In the elbow of a robot arm, the lower link ends in two parallel steel plates, 3 mm thick. Their outer faces lie 30 mm to either side of the middle plane, and each has a 40.2 mm hole on the elbow's axis. Between them we need the piece that holds the pivot pin.

The pin is 24.94 mm in diameter and must not turn in the link, since an angle sensor reads it. At its middle it has a flat, 12 mm long and 1 mm deep. The boom swings on bushes outside the plates, whose flanges begin 30.4 mm from the middle plane, so nothing may stand proud there.

The actuator can load the pin with 6 kN, and friction in the bushes tries to turn it with about 12 Nm. Cables pass 28 mm from the axis on one side. A tool can reach in from the link's end. Outdoors; five a year.

Two 3 mm plates alone would give the pin very narrow seats. A sleeve right across them spreads the load: 6,000 N over 25 × 60 mm is 4 MPa.

I take 40 mm bright bar in mild steel, cut it 60 mm long and drill it. Its drawn surface fits the 40.2 mm holes without turning, its ends lie flush with the plates' outer faces, and it is welded in from between the plates only, since a bead outside would foul the bushes' flanges, which are just 0.4 mm away. The cables keep 8 mm of clearance.

Welding pulls the bore out of line, so it is reamed to 25 mm only afterwards.

An M8 thread enters at mid-length from the link's end. Its set screw presses on the pin's flat, which holds both the angle and the sideways position. Against 12 Nm, the force at the pin's surface is about 1 kN. The 7.5 mm wall nearly covers an 8 mm screw, which bottoms on the flat and stays below the surface.

The part in build123d (millimetres):

```python
"""Elbow sleeve."""

from build123d import *

PIVOT_D = 25
SLEEVE_D = 40
INNER_Y = 30
UNDER = (Align.CENTER, Align.CENTER, Align.MAX)


def on(frame, spots, z=0, turn=Rot()):
    return [frame * Pos(x, y, z) * turn for x, y in spots]


def turned(outside, inside=(), edge=0.5):
    """Half section about z. Each side lists z, diameter, z, diameter ... z; every outer corner has a lead-in."""
    def steps(run):
        return [(run[k] / 2, run[k + side]) for k in range(1, len(run), 2) for side in (-1, 1)]

    corners = steps(outside) + (steps(inside)[::-1] if inside else [(0, outside[-1]), (0, outside[0])])
    outline = []
    for a, b, c in zip(corners[-1:] + corners, corners, corners[1:] + corners[:1]):
        a, b, c = Vector(a), Vector(b), Vector(c)
        size = min(edge, (a - b).length / 3, (c - b).length / 3)
        convex = b.X > 0 and (b - a).cross(c - b).Z > 0 and size >= 0.2
        outline += [b + (a - b).normalized() * size, b + (c - b).normalized() * size] if convex else [b]
    with BuildSketch(Plane.XZ) as section:
        Polygon(*outline, align=None)
    return section.sketch


def holes(diameter, spots, plane=Plane.XY, depth=None):
    """Holes through the piece, or so deep below the plane."""
    with Locations(*on(plane.location, spots)):
        if depth:
            Cylinder(diameter / 2, depth, align=UNDER, mode=Mode.SUBTRACT)
        else:
            Hole(diameter / 2)


length = 2 * INNER_Y

with BuildPart() as sleeve:
    revolve(turned([-length / 2, SLEEVE_D, length / 2], [-length / 2, PIVOT_D, length / 2]))
    holes(8, [(0, 0)], Plane.YZ.offset(SLEEVE_D / 2), SLEEVE_D / 2)

result = sleeve.part
```
